The sleeve that throws the tip off a pipette needs a part at its upper end that takes the thumb's push, guides the sleeve on the shaft and covers the gap to the handle throughout the 6 mm downward stroke. Heights are from the sleeve's rim, 26 mm across with an internal thread 23 × 0.75 mm, 5 mm deep: a rod's flat foot, 1.2 mm radially by 1.52 mm, presses up to 45 N at +9.5 mm, 10 mm off the axis, at any angle; the handle's 22.3 mm bore starts at +2.5 mm; the shaft's ribs measure 15.6 to 15.8 mm across; a return spring, 16.5 mm inside and 18.3 mm outside, pushes up at +8 mm with 1 to 2.6 N; and the shaft's 20.4 mm flange, at −12 mm, must stop a pulled sleeve but not the stroke. We need 20,000 a year, autoclavable at 121 °C for 20 minutes.

The rod may land at any angle, so the top is a plain ring. The rod's foot stands over the 1.5 mm wall, and pushes straight down it: 45 / (1.2 × 1.52) = 24.7 MPa, which PP bears for the moment of a push, though with little to spare: at room temperature it yields at 30 to 35 MPa. PP also stands the autoclave, and 20,000 a year pays for a mould that forms the thread.

The top's 16 mm bore runs on the ribs with 0.1 to 0.2 mm a side. Under this 1.5 mm lip the spring sits in an 18.8 mm bore, which centres it. The skirt, 22 mm narrowing to 21.8, has about 0.25 mm a side in the handle and is still 1 mm inside it at full stroke.

A 26.2 mm band seats on the sleeve's rim and stays 0.5 mm below the handle. The threaded end reaches 4.5 mm down, so it meets the flange 1.5 mm beyond the stroke; its 19.1 mm bore overlaps the flange by 0.65 mm a side.

The model, in CadQuery:

```python
"""Ejector collar."""

import cadquery as cq

RING_BORE = 22.3
SLEEVE_D = 26
BAND_H, COLLAR_H, COLLAR_TOP, COLLAR_THREAD, COLLAR_THREAD_L = 2, 9.5, 1.5, 23, 4.5


def turned(*outline):
    """A solid of revolution about z, from (radius, z) corners."""
    return cq.Workplane("XZ").polyline(outline).close().revolve(360, (0, 0, 0), (0, 1, 0))


band, skirt = SLEEVE_D / 2 + 0.1, RING_BORE / 2 - 0.25  # outer radii of the band and of the skirt's top

result = turned(
    (9.55, -COLLAR_THREAD_L),
    (COLLAR_THREAD / 2, -COLLAR_THREAD_L),
    (COLLAR_THREAD / 2, 0),
    (band - 0.4, 0),
    (band, 0.3),
    (band, BAND_H - 0.4),
    (band - 0.4, BAND_H),
    (skirt + 0.1, BAND_H),
    (skirt, COLLAR_H),
    (8, COLLAR_H),
    (8.05, COLLAR_H - COLLAR_TOP),
    (9.4, COLLAR_H - COLLAR_TOP),
)
```
